Between each two layers of a stretched, tacky film stack on a wheel's rim, something has to take the film's inward pull of 0.015 N per mm of edge. The layers end at 49.2 mm radius. In the same plane lie four electrodes, 0.025 mm thick, that reach out to 44.3 mm. Each has an ear 4 mm wide that runs on to 48.0 mm radius and meets a contact there. The ears point left in one plane and right in the next, so contacts stand at eight angles: 11° to either side of four radii that are 90° apart. Each contact is a column of soft carbon paste that rises through all layers, in windows 4.4 mm wide between 47.2 and 48.2 mm radius. The stack is later clamped flat between 47.2 and 49.2 mm, and sees 2.3 kV. 225 are used a year.

The ring must insulate, be as thin as the electrodes and yet be stiff in its plane. Clear PET foil of 0.025 mm does all three, and keeps the stack level where it is clamped. It is laser-cut on a liner, which also carries so limp a piece to the stack.

It runs from 49.2 mm radius in to 44.5 mm, just clear of the electrodes. Over that 4.7 mm, with film on both faces, the pull is only 0.015 / (2 × 4.7) = 1.6 kPa on the bond.

Eight notches, 4.4 mm wide, open inward and let the ears pass. All eight are in every ring, because the paste of each contact must pass every plane, also those where it meets no ear; so one pattern serves both kinds of plane. They stop at 48.2 mm, which leaves a closed band 1 mm wide. The pull presses it together with 0.015 × 44.5 / (1 × 0.025) = 27 MPa, and the layers above and below keep it from buckling.

CAD program (CadQuery, mm):

```python
"""Edge ring."""

import cadquery as cq

SPOKES, SECTORS = 8, 4
SPOKE_PITCH = 360 / SPOKES
SECTOR_AT = SPOKE_PITCH / 2  # middle of the first electrode, in degrees from +x
LEAF_T = 0.025
EAR_W = 4
RIM_R = 49.4
RIM_WALL = 2.2
RIM_INNER_R = RIM_R - RIM_WALL
FILM_R, EDGE_RING_W = RIM_R - 0.2, 4.7
EDGE_RING_R = FILM_R - EDGE_RING_W
TAB_SPREAD = 34
TABS_AT = SECTOR_AT + TAB_SPREAD, SECTOR_AT - TAB_SPREAD
WINDOW_L, EAR_PLAY = 1, 0.2
NOTCH_R, NOTCH_W = RIM_INNER_R + WINDOW_L, EAR_W + 2 * EAR_PLAY

ring = cq.Workplane("XY").circle(FILM_R).circle(EDGE_RING_R).extrude(LEAF_T)

notch = (
    cq.Workplane("XY")
    .box(2 * EDGE_RING_W, NOTCH_W, LEAF_T, centered=(True, True, False))
    .edges("|Z")
    .fillet(0.5)
    .val()
)
for angle in TABS_AT:
    notches = (
        cq.Workplane("XY")
        .polarArray(NOTCH_R - EDGE_RING_W, angle, 360, SECTORS)
        .eachpoint(lambda loc: notch.moved(loc))
    )
    ring = ring.cut(notches)

result = ring
```
